- Clamps an aluminium wheel hub onto the end of a 20 mm shaft.
- The shaft ends 1 mm below the hub's face. The hub's bore is 21 mm across at that face, with its chamfer. Its keyway, 6 mm wide, runs out through that face and reaches 12.8 mm from the axis.
- One M8 screw in the shaft's end, with a lock washer 13.5 mm across and 2.5 thick. Allow for 16 kN of preload.
- It sits in a recess 18 mm deep. Screw head (8 mm) and lock washer go in there too. Lightening holes in the hub start 28 mm from the axis.
- The joint turns with the wheel and reverses.
- 400 a year.

The washer has to bridge the open bore: the screw pushes on a 13.5 mm circle, while the hub starts at 21. A standard M8 washer, 16 across, would sink onto the shaft and clamp nothing, so this one is made to size, 5 mm thick. Around the lock washer the shear is 16,000 / (π × 13.5 × 5) = 75 MPa, which S235 carries.

It carries the bending too, though not without yielding a little. The screw pushes at a radius of 6.75 and the hub holds from 10.5, so the moment across a diameter is 16,000 × 3.75 / π = 19,100 N mm. On a section of 23 × 5² / 6 = 96 mm³ that is 200 MPa on average, and about twice that, 400 MPa, at the edge of the hole. S235 yields at 235, so the skin around the hole gives a little while the screw is being tightened, and the steel farther out takes over. Yielded right through, the section carries 235 × 23 × 5² / 4 = 33,800 N mm, against the 19,100 asked of it, so 5 mm of S235 holds the preload.

The outside is 32. Less the hub's keyway, that gives about 443 mm² on the hub and 36 MPa, low enough for aluminium, and it stays 12 short of the lightening holes. The hole is 9, the normal clearance for M8.

The stack is 5 + 2.5 + 8 = 15.5, inside the 18 mm recess. It is a plain disc, laser cut and zinc plated.

The model, in FreeCAD:

```python
"""End washer."""

import FreeCAD as App
import Part
from FreeCAD import Vector

CLEAR = {3: 3.4, 4: 4.5, 5: 5.5, 6: 6.6, 8: 9}
WASHER_T = 5

washer = Part.makeCylinder(32 / 2, WASHER_T)
hole = Part.makeCylinder(CLEAR[8] / 2, WASHER_T)

result = washer.cut(hole)
Part.show(result)
```
